We want a lid under a drone's wing that also carries the servo, so that a dealer can take both out together and work on the bench. Make 1,000 a year, two for each aircraft.

Take the centre of the lid's inner face as datum, with x outboard, y aft, z up. The lid closes a recess of 60.6 x 56.6 mm and screws to a glued-in frame by four 2.2 mm tapping screws at 44 x 39 centres. The frame's opening is a cross of 50 x 33 and 38 x 44 mm.

The servo's body spans x -20 to 13, y ±15 and z 3.6 to 13.6. Its two ears, 1.5 mm thick, have their inboard faces at x = 5.25 and holes at y ±18, z = 8.6, for screws 9.5 mm long driven from outboard. At stall the arm pushes 31 N along y. Grit and grass get at the outside.

The servo hangs on the lid alone, so the lid needs two stiff posts where the ears are. Powder-printed PA12 gives plate and posts in one piece, and takes self-cut threads.

The plate is 60 x 56 x 1.5 mm, which leaves a 0.3 mm gap all round in the recess. Its four screw holes are 2.6 mm.

The posts end at x = 5.25, where the ears bear on them. Each is 9 mm deep along the screw, since 8 mm of screw passes the ear, and 11.6 high, which leaves 3 mm above the screw's axis. They are 5.3 mm wide and start 0.35 mm clear of the servo's body; both pass through the frame's opening. Half of the arm's force on each post, 15.5 N at 8.6 mm, bends its foot with 133 N·mm, or about 3 MPa; the arm's height and offset add less than that again.

The part in OpenSCAD (millimetres):

```openscad
// Servo cover. Two posts carry the servo by its ears, and it comes out with the cover.

$fn = 96;

CUT_PLAY = 0.3; // across a laser-cut, printed or drilled seat
BOSS_D = 5; // for ST2.2 x 9.5 screws
BOSS_H = 9;
PILOT_D = 1.7;
TAPPING_CLEAR = 2.4;
SERVO_AT = [-60, 1]; // shaft from the hinge: aft along the chord, and up
EAR_AT = 7; // the servo's two mounting ears
EAR_T = 1.5;
EAR_PITCH = 36;
ARM_OFFSET = 6;
SERVO_COVER = [60, 56, 1.5]; // the servo is screwed to its cover
SERVO_COVER_X = -19;
SERVO_COVER_Z = -7.6;
SERVO_COVER_SCREWS = [44, 39];
CORNER_R = 3;
eps = 0.01;

// where the ears rest on the posts
seat_x = -ARM_OFFSET - EAR_AT - EAR_T / 2 - SERVO_COVER_X;
seat_z = SERVO_AT[1] - SERVO_COVER_Z;

module plate() {
    translate([0, 0, -SERVO_COVER[2]])
        linear_extrude(SERVO_COVER[2])
            difference() {
                offset(r = CORNER_R)
                    square([SERVO_COVER[0] - 2 * CORNER_R, SERVO_COVER[1] - 2 * CORNER_R], center = true);
                for (x = [-1, 1], y = [-1, 1])
                    translate([x * SERVO_COVER_SCREWS[0] / 2, y * SERVO_COVER_SCREWS[1] / 2])
                        circle(TAPPING_CLEAR / 2 + 0.1);
            }
}

// A post with its face at the seat and a pilot hole along x
module post() {
    width = BOSS_D + CUT_PLAY;
    difference() {
        translate([seat_x - BOSS_H, -width / 2, -eps])
            cube([BOSS_H, width, seat_z + 3 + eps]);
        translate([seat_x - BOSS_H - 1, 0, seat_z])
            rotate([0, 90, 0])
                cylinder(h = BOSS_H + 2, r = PILOT_D / 2);
    }
}

union() {
    plate();
    for (s = [1, -1])
        translate([0, s * EAR_PITCH / 2, 0])
            post();
}
```
